Design the wrap-round skin (front, roof and back) of the housing over a laser head's vertical axis. Flat side panels close it.

Coordinates in mm from the cross beam's centre: x from the saddle's middle, y to the rear, z up.
- The saddle is 276 wide. Bellows beside it reach up to z = 180.
- The head's front comes to y = -409. With the head at mid-height, its lens drawers, 84 wide, lie between z = -114 and -4, and must be reachable with the housing shut.
- A motor's top is at z = 545.
- A chain end hangs from the roof, its top face at z = 563, with M6 screws at x = 115.5, y = 232 and 348.
- A second chain, 96 x 50, moves up and down through the roof at y = -350. Its leads also pass the roof, around x = 25, y = 120.

Expect sparks and dust. The skin travels at 0.6 g. Thirty a year.

The three faces come from one strip of 2 mm DC01, laser-cut and bent three times, about 1.9 m long when flat. One strip leaves seams only at the side panels.

It is 276 mm wide, flush with the saddle. The roof's underside is at 563 mm, where the chain end needs it, and clears the motor by 18 mm. The back stops at 183 mm, 3 mm above the bellows. The front stands at y = -505 and goes down to -110.

The lens drawers set the front notch: 160 mm wide and open from the bottom edge to z = 92, with sloped upper corners. A hand fits in beside the 84 mm drawers.

The roof has two openings with rounded corners. One, 244 x 230 mm, passes the moving chain. The other, 105 x 90 mm, passes the leads and takes a rubber edging. Two 6.6 mm holes hold the hanging chain.

CAD program (build123d, mm):

```python
"""Z housing."""

from build123d import *

UP = (0, 0, 1)
DOWN = (0, 0, -1)
RIGHT = (1, 0, 0)
BACK = (0, 1, 0)
FRONT = (0, -1, 0)
CUT = Mode.SUBTRACT


def both(half, middle=0):
    return middle - half, middle + half


CLEAR = {4: 4.5, 5: 5.5, 6: 6.6, 8: 9, 10: 11, 12: 13.5, 16: 17.5}  # ISO 273 medium
GUIDE = {  # ISO 12090 profile guides
    35: dict(w=34, h=29, waist=25, m=8, hole=9, sink=12, top=55, gap=7.5, wide=70, long=112, steel=80, along=50, across=50, deep=12),
    25: dict(w=23, h=22, waist=16.6, m=6, hole=7, sink=9, top=40, gap=5.5, wide=48, long=84, steel=58, along=35, across=35, deep=8),
    20: dict(w=20, h=17.5, waist=14.6, m=5, hole=6, sink=8.5, top=30, gap=4.6, wide=44, long=77.5, steel=50.5, along=36, across=32, deep=6)}
SKIN, SHEET, STRAP = 2, 3, 5  # covers, trays, brackets
BEND_R = {SKIN: 2, SHEET: 3, STRAP: 6}
TRAY_X = -2430
TRAY_Z = 250
BEAM_Z = 980
BEAM_W = 250
SEAT = (34, 5)
FRONT_SEAT = -BEAM_W / 2 - SEAT[1]
SADDLE_X = -212
BELLOWS_Z = (-83, 180)
TROUGH_Z = 100
WINDOW_R = 8
SADDLE_W = 256
CHEEK_T = 10
SADDLE_T = 25
SADDLE_HALF = SADDLE_W / 2 + CHEEK_T
SADDLE_REAR = FRONT_SEAT - GUIDE[25]["top"]
SADDLE_FACE = SADDLE_REAR - SADDLE_T
Z_BAR = (30, 25)
SLIDE_Z = 160
SLIDE_T = 20
SLIDE_REAR = SADDLE_FACE - Z_BAR[1] - GUIDE[20]["top"]
HOUSING_TOP = 565
HOUSING = [(-505, -110), (-505, 405), (-455, HOUSING_TOP), (400, HOUSING_TOP), (400, BELLOWS_Z[1] + 3)]
HEAD_NOTCH, NOTCH_CORNER, ROOF_OPENING = (160, 92), 35, (244, -440, -210)
ROOF_WAY, ROOF_WAY_AT = (105, 90), (25, 120)  # behind the Z chain
HEAD_PLATE = (140, 15, 180)
HEAD_BACK = 65
HEAD_Y = -SLIDE_T - HEAD_PLATE[1] - HEAD_BACK
MAST_TOP = 310
CHAIN = {"X": (188, 60, 100), "Y": (140, 60, 70), "Z": (96, 50, 55)}
CHAIN_R = 200
TONGUE = 45
TONGUE_INSET = 12
TRUNK_Y = 290
X_CHAIN_LOW, X_CHAIN_HIGH, X_CHAIN_ENDS, X_CHAIN_TIP = TRAY_Z + SHEET + CHAIN["X"][1] / 2, 600, (4330, 160), -3500
X_CHAIN_GLIDE = X_CHAIN_LOW + CHAIN["X"][1] + 2
X_CHAIN = [(TRAY_X, y, z) for y, z in [
    (X_CHAIN_ENDS[0], X_CHAIN_LOW), (X_CHAIN_TIP, X_CHAIN_LOW), (X_CHAIN_TIP, X_CHAIN_LOW + 2 * CHAIN_R), (-3150, X_CHAIN_LOW + 2 * CHAIN_R),
    (-2150, X_CHAIN_GLIDE), (-700, X_CHAIN_GLIDE), (60, X_CHAIN_HIGH), (X_CHAIN_ENDS[1], X_CHAIN_HIGH)]]
Y_CHAIN_LOW, Y_CHAIN_START, Y_CHAIN_TIP = BEAM_Z + TROUGH_Z + SHEET + CHAIN["Y"][1] / 2, -100, 1215
Y_CHAIN = [(x, TRUNK_Y, Y_CHAIN_LOW + z) for x, z in [(Y_CHAIN_START, 0), (Y_CHAIN_TIP, 0), (Y_CHAIN_TIP, 2 * CHAIN_R), (SADDLE_X + SADDLE_HALF, 2 * CHAIN_R)]]
Z_CHAIN_Y, Z_CHAIN_START, Z_CHAIN_TIP = SLIDE_REAR + HEAD_Y, BEAM_Z + HOUSING_TOP + 90, 1925
Z_CHAIN = [(SADDLE_X, Z_CHAIN_Y + y, z) for y, z in [(2 * CHAIN_R, Z_CHAIN_START), (2 * CHAIN_R, Z_CHAIN_TIP), (0, Z_CHAIN_TIP), (0, BEAM_Z + SLIDE_Z + MAST_TOP)]]
CHAIN_WAYS = {"X": (X_CHAIN, RIGHT, (DOWN, UP)), "Y": (Y_CHAIN, BACK, (DOWN, UP)), "Z": (Z_CHAIN, RIGHT, (FRONT, BACK))}  # corners, across, the tongues' sides


def spots(points, out):
    return [Plane(point, z_dir=out).location for point in points]


def bore(d, points, out, depth):
    with Locations(spots(points, out)):
        Cylinder(d / 2, depth, align=(Align.CENTER, Align.CENTER, Align.MAX), mode=CUT)


def across(axis, at):
    """The sketch plane square to an axis; its own axes are the other two, in order."""
    return {"x": Plane.YZ.offset(at), "y": Plane.XZ.offset(-at), "z": Plane.XY.offset(at)}[axis]


def pull(sketch, axis, span, mode=Mode.ADD):
    extrude(across(axis, span[0]) * sketch.sketch, span[1] - span[0], dir={"x": RIGHT, "y": BACK, "z": UP}[axis], mode=mode)


def round_off(sketch, points, radius):
    fillet([sketch.vertices().sort_by_distance((*point, 0))[0] for point in points], radius)


def prism(outline, axis, span, radius=0, rounded=None, mode=Mode.ADD):
    """An extruded outline, with all its corners or those in rounded filleted."""
    with BuildSketch() as section:
        Polygon(*outline, align=None)
        if radius:
            round_off(section, rounded or outline, radius)
    pull(section, axis, span, mode)


def window(u, v, axis, span, radius=8, mode=CUT):
    prism([(u[0], v[0]), (u[1], v[0]), (u[1], v[1]), (u[0], v[1])], axis, span, radius, mode=mode)


def folded(line, t, axis, span):
    """A bent strip. One face follows the line, and the metal lies to the right of it."""
    face = [Vector(*point) for point in line]
    ways = [(b - a).normalized() for a, b in zip(face, face[1:])]
    rights = [Vector(w.Y, -w.X) for w in ways]
    other = [p + (a + b) * (t / (1 + a.dot(b))) for p, a, b in zip(face, rights[:1] + rights, rights + rights[-1:])]
    with BuildSketch() as section:
        Polygon(*face, *other[::-1], align=None)
        for k in range(1, len(face) - 1):
            inner, outer = (face[k], other[k]) if ways[k - 1].cross(ways[k]).Z > 0 else (other[k], face[k])
            round_off(section, [(inner.X, inner.Y)], BEND_R[t])
            round_off(section, [(outer.X, outer.Y)], BEND_R[t] + t)
    pull(section, axis, span)


def chain_screws(axis, end, origin=(0, 0, 0)):
    """Where the two screws of a chain's fixed (0) or moving (1) end cross the face that carries it, from that origin."""
    points, wide, sides = CHAIN_WAYS[axis]
    tip, before = map(Vector, points[:2] if end == 0 else points[:-3:-1])
    middle = tip + (tip - before).normalized() * (TONGUE / 2) + Vector(sides[end]) * (CHAIN[axis][1] / 2) - Vector(origin)
    return [tuple(middle + Vector(wide) * by) for by in both(CHAIN[axis][0] / 2 - TONGUE_INSET)]


SADDLE_AT = (SADDLE_X, 0, BEAM_Z)

(front, low), half, roof = HOUSING[0], HEAD_NOTCH[0] / 2, (HOUSING_TOP - SKIN, HOUSING_TOP)
notch = [(half, low), (half, HEAD_NOTCH[1] - NOTCH_CORNER), (half - NOTCH_CORNER, HEAD_NOTCH[1])]
with BuildPart() as housing:
    folded(HOUSING, SKIN, "x", both(SADDLE_HALF))
    prism(notch + [(-x, z) for x, z in notch[::-1]], "y", (front, front + SKIN), mode=CUT)
    window(both(ROOF_OPENING[0] / 2), ROOF_OPENING[1:], "z", roof, WINDOW_R)
    window(*(both(size / 2, at) for size, at in zip(ROOF_WAY, ROOF_WAY_AT)), "z", roof, WINDOW_R)
    bore(CLEAR[6], chain_screws("Y", 1, SADDLE_AT), DOWN, SKIN)

result = housing.part
```
